This part closes the top of a small rover's frame and carries a docking coupling from which a tether module hangs. With x forward from a datum on the centreline, two 6 mm side rails run at y = ±106 with M3 threads at x = -150, -45, 70, 180 and 260, and a cross wall at x = -184 has two more at y = ±50. The coupling, 148 mm across, hangs at x = -55 on six M5 screws on a 104 mm circle, and a jerk on the tether loads it with 428 Nm in pitch. Equipment posts need M4 threads in a 124 mm square about x = 80 and at (297, -85) and (293, 30); covers need M3 at (240, ±85) and, round a service hatch of 64 × 172 mm centred on x = 184, at (160, ±92) and (208, ±92). Two are made a year.

Pitch on the coupling is what sizes this plate. Four of the six screws lie 45 mm fore and aft of the coupling's centre, so each sees about 428 / (4 × 0.045) = 2.4 kN. The plate has to bring that to the rails, whose inner faces are only 29 mm from the coupling's edge.

I use 4 mm aluminium 7075-T6, which yields at nearly twice the stress of 6061 for the same weight. It is solid from the coupling to the cross wall. The weight comes out further forward: a 100 × 160 mm window under the equipment, the hatch opening, and a 50 × 128 mm window near the nose. A 76 mm hole lies over the coupling's middle.

The outline, windows and holes are laser-cut in one flat piece, and the threads follow in a jig. The bending near the coupling doesn't reduce to one line, so the plate gets a proof pull.

The model, in FreeCAD:

```python
"""Deck plate. Carries the coupling; it is solid from there to the bulkhead, and takes the tether's pitching moment."""

import math
import FreeCAD as App
import Part
from FreeCAD import Vector

CLEAR = {2.5: 2.9, 3: 3.4, 4: 4.5, 5: 5.5, 6: 6.6, 8: 9}
WHEELBASE = 520
RAIL_Y = 103
RAIL_T = 6
FRAME_REAR = -188
BULKHEAD_T = 8
DECK_FRONT = 303
DECK_T = 4
FRAME_SCREWS_X = (-150, -45, 70, 180)
FRAME_Y = RAIL_Y + RAIL_T
HATCH = (64, 172)
HATCH_X = 184
HATCH_SCREWS = (48, 184)
TOWER_X = 80
TOWER_POSTS = 124
VISOR_POSTS = ((297, -85), (293, 30))
DOCK_X = -55


def ring(pcd, count, start=0):
    return [(pcd / 2 * math.cos(a), pcd / 2 * math.sin(a)) for a in (math.radians(start + 360 * k / count) for k in range(count))]


def corners(length, width, x=0, y=0):
    return [(x + i * length / 2, y + j * width / 2) for i in (-1, 1) for j in (-1, 1)]


def both(points):
    """Each point and its twin on the other side."""
    return [(x, side * y) for x, y in points for side in (-1, 1)]


def closed(half):
    """A symmetric outline from its left half, anticlockwise."""
    return [(x, -y) for x, y in half] + list(half[::-1])


def moved(points, by):
    return [(x + by[0], y + by[1]) for x, y in points]


def rounded_box(length, width, radius, x, y=0):
    box = Part.makeBox(length, width, DECK_T, Vector(x - length / 2, y - width / 2, 0))
    return box.makeFillet(radius, [e for e in box.Edges if e.BoundBox.ZLength > DECK_T / 2])


def drill(points, d, depth):
    return [Part.makeCylinder(d / 2, depth, Vector(x, y, DECK_T - depth)) for x, y in points]


def thread(points, d, depth):
    """Tapped right through."""
    return drill(points, d, depth)


FRONT_X = WHEELBASE / 2
FRAME_HOLES = both([(x, RAIL_Y + RAIL_T / 2) for x in FRAME_SCREWS_X])
KEY_HOLES = both([(FRONT_X, RAIL_Y + RAIL_T / 2)])
BULKHEAD_EDGE_HOLES = both([(FRAME_REAR + BULKHEAD_T / 2, 50)])
TOWER_HOLES, COVER_HOLES = corners(TOWER_POSTS, TOWER_POSTS, TOWER_X), both([(240, 85)])
HATCH_HOLES = corners(*HATCH_SCREWS, HATCH_X)
DOCK_HOLES = ring(104, 6, 30)

points = [Vector(x, y, 0) for x, y in closed([(FRAME_REAR, FRAME_Y), (FRONT_X + 12, FRAME_Y), (DECK_FRONT, FRAME_Y - 18)])]
deck = Part.Face(Part.makePolygon(points + points[:1])).extrude(Vector(0, 0, DECK_T))
deck = deck.cut([
    Part.makeCylinder(38, DECK_T, Vector(DOCK_X, 0, 0)),
    rounded_box(100, 160, 15, TOWER_X),
    rounded_box(50, 128, 15, FRONT_X - 4, 8),
    rounded_box(*HATCH, 6, HATCH_X),
])
deck = deck.cut(
    drill(FRAME_HOLES + KEY_HOLES + BULKHEAD_EDGE_HOLES, CLEAR[3], DECK_T)
    + drill(moved(DOCK_HOLES, (DOCK_X, 0)), CLEAR[5], DECK_T)
    + thread(TOWER_HOLES + list(VISOR_POSTS), 4, DECK_T)
    + thread(COVER_HOLES + HATCH_HOLES, 3, DECK_T)
)

result = deck
Part.show(result)
```
